The electrical box of an outdoor carrier overhangs its rear. This part closes the underside and the lower back, and leaves a service opening. Sizes in mm: y back from the tub's rear wall, z up from the box's lowest edge, x from the middle.

- Box ends, 596 apart inside, have this outer profile: from y 0, z 0 straight to y 218, z 160, then vertical.
- The roof sheet meets this part at z 314.
- A cover gasket lies on the back. Its window is 560 wide and starts at z 188. Three M5 press-in nuts sit at x 0 and ±242, z 178.
- Two battery trays end on the sloping part at z 138, centred at x ±110, each with 90 N.
- Batteries, 181 x 77 x 167, come out through the back.
- Water that gets in must run out.

Quantity: 300 a year.

Underside and back are one 2 mm S235 sheet with a single bend, so no seam lies at the corner where spray hits. It is laser cut, folded and welded to the box ends.

The service opening is a notch 556 wide, from z 190 to the top edge, where the roof sheet closes it. It stays 2 inside the gasket's window all round, so the foam always has metal under it. The two legs left beside it are 20 wide and carry the gasket's sides. A battery 77 high passes the 124 opening easily.

The slope brings water to the lowest edge. Three half slots there, 8 wide and 12 deep, at x 0 and ±260, let it out in the middle and near both ends, so the box also drains when the machine stands on a side slope. The nut holes are 6.4, for M5 press-in nuts.

The model, in build123d:

```python
"""Box floor. Its two legs frame the service opening, for the gasket to lie on.
Here y runs back from the tub's front face and z up from the ground: the brief's zero lies at y 700, z 160."""

from math import atan2, cos, degrees, radians, sin, tan
from build123d import *

TUB_W = 600
TUB_L = 700
TUB_X = TUB_W / 2
BOX_T, BOX_TOP, BOX_CREST_Y, BOX_REAR, BOX_EAVE, BOX_KNEE, BOX_TOE = 2, 580, 795, 918, 507, 320, 160
BOX_IN = TUB_X - BOX_T
OPENING_W = 556
OPENING_LOW = 350
OPENING_HIGH = 474
DRAIN_X, DRAIN_W, DRAIN_L = 260, 8, 24
BELLY_SLOPE = degrees(atan2(BOX_KNEE - BOX_TOE, BOX_REAR - TUB_L))
COVER_SCREWS = [(x, z) for z in (338, 490) for x in (-242, 0, 242)]
CLINCH = {4: (5.4, 7.9), 5: (6.4, 8.7)}  # hole, body


def polar(r, angle, about=(0, 0)):
    return about[0] + r * cos(radians(angle)), about[1] + r * sin(radians(angle))


def bearing_of(a, b):
    return degrees(atan2(b[1] - a[1], b[0] - a[0]))


def folded(points, t, plane):
    """Section of a bent sheet: one face follows the points, the metal lies to their left."""
    ways = [bearing_of(a, b) for a, b in zip(points, points[1:])]
    with BuildSketch(plane) as section:
        with BuildLine():
            for face in (0, t):
                here = polar(face, ways[0] + 90, points[0])
                for corner, way, onward in zip(points[1:], ways, ways[1:]):
                    turn = (onward - way + 180) % 360 - 180
                    r = 2 * t if turn > 0 else -t
                    centre = polar(r / cos(radians(turn / 2)), way + 90 + turn / 2, corner)
                    bend = [polar(r - face, way - 90 + turn * k / 2, centre) for k in range(3)]
                    Line(here, bend[0])
                    ThreePointArc(*bend)
                    here = bend[-1]
                Line(here, polar(face, ways[-1] + 90, points[-1]))
            for k in (0, -1):
                Line(points[k], polar(t, ways[k] + 90, points[k]))
        make_face()
    return section.sketch


BELLY = Plane((0, *polar(BOX_T * tan(radians(BELLY_SLOPE)), BELLY_SLOPE, (TUB_L, BOX_TOE))), (1, 0, 0), (0, *polar(1, BELLY_SLOPE - 90)))  # at its lowest edge
BOX_PROFILE = [(TUB_L, BOX_TOE), (BOX_REAR, BOX_KNEE), (BOX_REAR, BOX_EAVE), (BOX_CREST_Y, BOX_TOP), (TUB_L, BOX_TOP)]


def cover_holes(d):
    with BuildSketch(Plane.XZ.offset(-BOX_REAR)) as holes:
        with Locations(*COVER_SCREWS):
            Circle(d / 2)
    return holes.sketch


with BuildPart() as floor:
    extrude(folded([(BELLY.origin.Y, BELLY.origin.Z), BOX_PROFILE[1], (BOX_REAR, OPENING_HIGH)], BOX_T, Plane.YZ), BOX_IN, both=True)
    with BuildSketch(Plane((0, BOX_REAR, OPENING_HIGH), (1, 0, 0), (0, 1, 0))):
        RectangleRounded(OPENING_W, 2 * (OPENING_HIGH - OPENING_LOW), 3)
    with BuildSketch(BELLY), GridLocations(DRAIN_X, 0, 3, 1):  # drains
        SlotOverall(DRAIN_L, DRAIN_W, rotation=90)
    extrude(amount=-BOX_T, mode=Mode.SUBTRACT)
    extrude(cover_holes(CLINCH[5][0]), BOX_T, mode=Mode.SUBTRACT)

result = floor.part
```
